A benchtop chiller for laboratories has a flat control face with one rotary encoder. The user sets the liquid's temperature by turning this part with two fingers.

- Encoder shaft: 6 mm over 18 fine teeth, split along its end. It ends 12.5 mm above the face, and its last 10 mm are toothed.
- The encoder has 20 detents and no end stop.
- A lit ring, 29 mm inside and 32 mm outside, lies flush in the face round the shaft. It must stay visible from the front.
- The part must not rub on the face.
- It is pushed on by hand at assembly, and must not slip on the shaft.
- Indoor use, with wet or gloved fingers.
- 1,500 a year.

The knob has to grip a toothed shaft, clear the face and leave the lit ring in view. At 27 mm across it leaves 1 mm free all round inside the ring's 29 mm bore.

It is injection moulded in ABS, which gives way enough for the teeth to bite. The socket narrows from 5.9 to 5.7 mm, so the 6 mm teeth dig in by up to 0.15 mm a side, and a flared mouth of 6.6 mm guides the shaft in. The socket is 12 mm deep and bottoms on the shaft's end, 12.5 mm above the face. That sets the gap under the rim at 0.5 mm.

A solid knob would be about 10 mm thick between socket and rim, and would sink as it cooled. So a hub and a skirt hang from a 2 mm top, all with walls near 2 mm. The walls have 0.5 to 1.2° of draft from one parting line at the rim, so the mould needs no slides. The top edge is rounded at 1.5 mm, and a shallow groove marks the top.

The model, in CadQuery:

```python
"""Knob. z = 0 is its rim, 0.5 mm above the control face; z points away from the face."""

import cadquery as cq

WALL = 2
KNOB_D = 27
KNOB_H = 14


def turned(*profile):
    """A solid of revolution from (diameter, z) corners."""
    return (
        cq.Workplane("XZ")
        .polyline([(d / 2, z) for d, z in profile])
        .close()
        .revolve(360, (0, 0, 0), (0, 1, 0))
    )


knob = turned(
    (KNOB_D - 3.6, 0), (KNOB_D, 0), (KNOB_D - 0.5, KNOB_H), (0, KNOB_H), (0, 0), (9.4, 0),
    (9.8, KNOB_H - WALL), (KNOB_D - 4.1, KNOB_H - WALL),
).edges(">Z").fillet(1.5)

# Socket for a 6 mm split shaft with 18 teeth, which bite 0.1 into its wall
socket = turned((0, 0), (6.6, 0), (5.9, 0.8), (5.7, KNOB_H - WALL), (0, KNOB_H - WALL))

pointer = cq.Workplane("XY", origin=(0, -KNOB_D / 2, KNOB_H - 0.5)).box(
    1.2, KNOB_D / 2 - 6, 0.5, centered=(True, False, False)
)

result = knob.cut(socket).cut(pointer)
```
